Glued end-on to a 3 x 3 mm piezo stack, this rod passes the stack's tiny strokes to a friction clamp on a moving carriage. From the stack's face, the clamp's pads work anywhere between 1.0 and 21.1 mm. The far end is held in soft resin in a recess from 28.6 to 30.6 mm, after passing a 3.1 mm bore that must not touch it. The clamp pinches with 31 N from each side and slips at every fast return, up to 2700 times a second. The stack has no preload, so the rod's inertia pulls directly on its glue joint. The rod is pushed in from the far end, through the clamp and a 3.3 mm hole. The clamp's grip depends on the rod being 2.97 mm thick. Production is 400 a year.

Constant rubbing asks for a hard, smooth surface, and the unpreloaded joint asks for low mass. Alumina gives both: the rod weighs 0.8 g, about half as much as in steel. It is extruded, fired, diamond-ground and lapped, which suits a single round section without steps.

At 30 mm long it spans the whole clamp travel and ends 1.4 mm inside the resin recess. Its 2.97 mm diameter leaves 0.065 mm all round in the 3.1 mm bore, so it can be set parallel to the travel before the resin is cast.

The surface is held to h5 and Ra 0.05, and the rod is lapped straight within 5 µm; a thicker spot would raise the grip, and a bend would push the stack sideways. Both ends have 0.15 mm chamfers, which help the rod spread the clamp on entry and keep the brittle edge from chipping.

The model, in CadQuery:

```python
"""Drive rod."""

import cadquery as cq

ROD_D, ROD_L, ROD_CHAMFER = 2.97, 30, 0.15

result = (
    cq.Workplane("XY")
    .circle(ROD_D / 2)
    .extrude(ROD_L)
    .faces("<Z or >Z")
    .edges()
    .chamfer(ROD_CHAMFER)
)
```
